In the base of a wafer robot, a braided cable harness 810 mm long lies as a flat coil and slides over the floor plate while the drive above it turns through ±167.5°. The plate needs a smooth covering for it, 150 a year. Measured from the main axis, the coil works between a turning drum of Ø70, hollow to Ø62 and with its lower edge 3 mm above the plate, and a fixed fence of 93 mm radius; the plate offers two M3 threads, 12 mm to either side of the axis. The only load is the harness's own weight, and the space is in air at 15 to 50 °C.

The braid has to slide without grease and without wearing on metal, so I choose acetal. It is a flat disc, cut from 1 mm sheet by laser. That thickness leaves 2 mm under the drum's edge.

The disc is Ø184, which leaves 1 mm to the fence all round, so the outermost turn still lies on it. From 20 to 50 °C acetal grows by about 184 x 0.00011 x 30 = 0.6 mm across, and the 2 mm of room on the diameter takes that without buckling.

Two 3.4 mm holes match the plate's threads. An M3 cap head there reaches 12 + 2.75 = 14.75 mm from the axis, well inside the drum's hollow of 31 mm radius. The heads can therefore stand on top of the mat, because the coil never gets to them.

CAD program (build123d, mm):

```python
"""Cable mat. The coil slides on it."""

from build123d import *

CLEAR = {3: 3.4, 4: 4.5, 5: 5.5, 6: 6.6, 8: 9}
MAT_D, MAT_T, MAT_SCREWS = 184, 1, [(-12, 0), (12, 0)]
UP = Rot(0, 0, 0)
ABOVE, BELOW = (Align.CENTER, Align.CENTER, Align.MIN), (Align.CENTER, Align.CENTER, Align.MAX)


def on(points, z=0, way=UP, frame=UP):
    """Places on a level face; their z points out of it."""
    return [frame * Pos(x, y, z) * way for x, y in points]


def drill(places, d, depth):
    with Locations(*places):
        Cylinder(d / 2, depth, align=BELOW, mode=Mode.SUBTRACT)


with BuildPart() as mat:
    Cylinder(MAT_D / 2, MAT_T, align=ABOVE)
    drill(on(MAT_SCREWS, MAT_T), CLEAR[3], MAT_T)

result = mat.part
```
